A window robot's water tank is filled from the side that faces the glass. The stopper must seal by hand, and must not get lost. Origin at the end of the tank's neck, Z into the tank, in mm.

- Neck: 12 outside, bore 9.0 narrowing to 8.9, with a chamfer at its mouth.
- A stud 3 thick stands at X 24, from Z 1.6 down to Z -1.
- Fingers reach in through an opening of 40 along X by 18 along Y, centred on the neck.
- The glass is at Z -9.4. From X 20 to 28 a moving plate, 2.2 thick, can rise to Z -1.2; off the glass it rests at Z -3.2.
- Up to 150 mm of water above it, in any position.
- 50,000 a year.

Soft silicone can be plug, strap and eye in one pressed piece, so there is no separate seal or tether to fit.

The plug is 9.6 mm across and 5.4 mm long, 0.3 mm a side larger than the bore. It is hollow, so it gives way when pushed in, and has a 0.8 mm chamfer to start it. A 14 mm flange stops it on the neck. 150 mm of water is only 1.5 kPa, which that squeeze should hold easily.

The opening is long in X, so fingers come from both X sides. The fin to pinch therefore stands across it, 12 mm long and 3 mm thick. It ends at Z -7.4, 2 mm short of the glass.

The tether is 4 mm wide and 1 mm thick, which keeps it 0.2 mm clear of the plate. Its eye has a 2.6 mm hole and grips the 3 mm stud.

That grip alone doesn't keep the cap from getting lost. The stud has no head, and off the glass the plate lets the eye climb 2.2 mm of the 2.6 mm it sits on, so a tug can tip it off the last 0.4 mm. The chassis's designer is therefore asked for a stud 2 mm longer, down to Z -3, and the plate's designer for a 4.4 mm hole right through at X 24, to take the stud when the plate rises. The stud then still ends 0.4 mm inside the plate's far face. That leaves about 0.8 mm between the stud's end and the edge of the hole in the resting plate, too little for the eye's 1.7 mm wall to slip through. The cap needs both changes to be safe from loss; its eye is open at both ends, so the longer stud passes through it.

CAD program (FreeCAD, mm):

```python
"""Filler cap."""

import math
import FreeCAD as App
import Part
from FreeCAD import Vector

DRAFT = 0.6
FLOOR_Z = 12
NECK_D = 12
NECK_BORE = 9
NECK_Z = 10.4
GRIP_Z = 3
TETHER_X = 24
TETHER_Z = 9.4  # underside of the tether; the stud asked for goes 2 mm further
STUD_D = 3


def rod(d, z0, z1, x=0):
    return Part.makeCylinder(d / 2, abs(z1 - z0), Vector(x, 0, min(z0, z1)))


def post(d, z0, z1, draft=DRAFT):
    """A round boss or core, d across at z0, that narrows toward z1."""
    h = abs(z1 - z0)
    return Part.makeCone(d / 2, d / 2 - h * math.tan(math.radians(draft)), h, Vector(0, 0, z0), Vector(0, 0, z1 - z0))


def drawn_slot(length, width, z0, z1, draft=DRAFT):
    """A slot along y at z0, drawn down to z1 with draft."""
    h = z0 - z1
    r0 = width / 2
    r1 = r0 - h * math.tan(math.radians(draft))
    y = length / 2 - r0  # centre of the round ends
    profile = Part.makePolygon([
        Vector(-r0, -y, z0),
        Vector(r0, -y, z0),
        Vector(r1, -y, z1),
        Vector(-r1, -y, z1),
        Vector(-r0, -y, z0),
    ])
    middle = Part.Face(profile).extrude(Vector(0, 2 * y, 0))
    end = Part.makeCone(r1, r0, h, Vector(0, y, z1), Vector(0, 0, 1), 180)
    other_end = end.rotated(Vector(0, 0, 0), Vector(0, 0, 1), 180)
    return middle.multiFuse([end, other_end]).removeSplitter()


flange, tether = -1.6, TETHER_Z - NECK_Z

plug = rod(NECK_BORE + 0.6, 0, 5.4)
plug = plug.makeChamfer(0.8, [e for e in plug.Edges if e.CenterOfMass.z > 5.3])

cap = plug.multiFuse([
    rod(NECK_D + 2, 0, flange),
    drawn_slot(NECK_D, 3, flange, GRIP_Z - NECK_Z, 2),
    Part.makeBox(TETHER_X, 4, -tether, Vector(0, -2, tether)),
    rod(STUD_D + 3, tether, FLOOR_Z - NECK_Z, TETHER_X),
])
cap = cap.cut(post(NECK_BORE - 3.4, 5.4, 0))
cap = cap.cut(rod(STUD_D - 0.4, tether, FLOOR_Z - NECK_Z, TETHER_X))

result = cap.removeSplitter()
Part.show(result)
```
